Design the fixed half of the joint on which a drone's rotor arm folds.

Datum: the face that the arm's socket butts against, on the arm's axis; x outward, y toward the hinge pin, z up.

- It stands between two frame plates with 46 mm between them and is fixed to both.
- The socket is 35.6 mm high and needs 0.4 mm of play. It spans y = -33 to 33, and its side at y = 33 runs out to x = 27.
- Hinge pin: 7.95 mm, vertical, at x 8, y 25. The front arms swing 104 degrees toward +y and must stop there; the rear ones swing 35.
- Lock: an M12 x 1 body screwed in from below at x 8, y -25. It lifts the socket with 1.6 kN and draws it inward with 1.9 kN.
- Leads and a hose pass along the axis through a 27 mm opening.
- Rotor thrust: 147 N upward at x = 605.

Left arms mirror right ones. 4,000 a year, outdoors, among chemicals.

A channel section does most of this job: a 12 mm web with two 5 mm jaws, 36 mm apart and 18 mm deep. I have it extruded in 6061, saw off 73 mm and mill the rest.

The thrust gives 147 x 0.605 = 89 N m, or 1.9 kN at each plate. One pressed 5 mm dowel per plate takes that in shear at 98 MPa, so the joint doesn't rely on friction. Four M4 screws on each side hold the plates down.

The socket's rear corner lies 11.3 mm from the pin, so it sweeps 3.3 mm into the web. A relief 3.5 mm deep makes room. The web ends at y = 38, and there the edge of the relief meets the socket's side at 104 degrees, which gives the stop without another piece.

Both jaws have the M12 x 1 thread, so the same fork turned over serves the left arms. Anodising resists wear from the socket.

The part in FreeCAD (millimetres):

```python
"""Hinge fork."""

import math
import FreeCAD as App
import Part
from FreeCAD import Vector

TUBE_BORE = 27
PLATE_T, FRAME_GAP = 2, 46
PITCH = {3: 0.5, 4: 0.7, 5: 0.8, 6: 1.0}
HINGE_U = 8
HINGE_V = 25
HINGE_PIN_D = 8
FORK_WEB, FORK_JAW, FORK_GAP, FORK_FROM, FORK_TO = 12, 18, 36, -35, 38
FORK_RELIEF, FORK_RELIEF_FROM, FORK_RELIEF_R, FORK_WINDOW = 3.5, 10, 6.5, TUBE_BORE
FORK_SCREW_U, FORK_SCREW_VS, FORK_THREAD = -7.5, (-28, -17, 17, 30), 8
DOWEL_D = 5
DOWEL_L = 8
DOWEL_PRESS = 0.02
LOCK_D = 12

DOWN = Vector(0, 0, -1)


def slope(degrees):
    return math.tan(math.radians(degrees))


def drilled_hole(radius, depth):
    """A blind hole down from z = 0, with the drill's point under it."""
    point = Part.makeCone(radius, 0, radius * slope(31), Vector(0, 0, -depth), DOWN)
    return Part.makeCylinder(radius, depth, Vector(0, 0, 0), DOWN).fuse(point)


def tap_drill_depth(size, depth):
    return depth + 3 * PITCH[size]


def tapped_hole(size, depth):
    """A blind thread down from z = 0, with the tap drill's hole under it."""
    core, end = (size - PITCH[size]) / 2, tap_drill_depth(size, depth)
    thread = Part.makeCylinder(size / 2, depth, Vector(0, 0, 0), DOWN)
    return thread.fuse(drilled_hole(core, end)).removeSplitter()


def on_side(shape, u, v, side):
    """Place a hole on the fork's upper (1) or lower (-1) face."""
    placement = App.Placement(Vector(u, v, side * FRAME_GAP / 2), App.Rotation(Vector(1, 0, 0), 90 - 90 * side))
    return shape.transformed(placement.toMatrix())


DOWEL_DEPTH = DOWEL_L - PLATE_T + 0.5

seat = (DOWEL_D - DOWEL_PRESS) / 2
length = FORK_TO - FORK_FROM
fork = Part.makeBox(FORK_WEB + FORK_JAW, length, FRAME_GAP, Vector(-FORK_WEB, FORK_FROM, -FRAME_GAP / 2))
fork = fork.cut(Part.makeBox(FORK_JAW, length, FORK_GAP, Vector(0, FORK_FROM, -FORK_GAP / 2)))

# room for the socket's heel; its far edge is the fold stop
relief = Part.makeBox(FORK_RELIEF, FORK_TO, FORK_GAP, Vector(-FORK_RELIEF, FORK_RELIEF_FROM, -FORK_GAP / 2))
relief = relief.makeFillet(FORK_RELIEF_R, [e for e in relief.Edges if e.BoundBox.XLength > FORK_RELIEF / 2])
fork = fork.cut(relief)

fork = fork.cut(Part.makeCylinder(FORK_WINDOW / 2, 3 * FORK_WEB, Vector(-1.5 * FORK_WEB, 0, 0), Vector(1, 0, 0)))

fork = fork.cut(Part.makeCylinder(HINGE_PIN_D / 2, 2 * FRAME_GAP, Vector(HINGE_U, HINGE_V, -FRAME_GAP)))
# M12 x 1 in both jaws, so that one fork serves left and right
fork = fork.cut(Part.makeCylinder(LOCK_D / 2, 2 * FRAME_GAP, Vector(HINGE_U, -HINGE_V, -FRAME_GAP)))

screw_hole = tapped_hole(4, FORK_THREAD)
dowel_hole = drilled_hole(seat, DOWEL_DEPTH)
for side in (1, -1):
    for v in FORK_SCREW_VS:
        fork = fork.cut(on_side(screw_hole, FORK_SCREW_U, v, side))
    fork = fork.cut(on_side(dowel_hole, -FORK_WEB / 2, 0, side))

result = fork.removeSplitter()
Part.show(result)
```
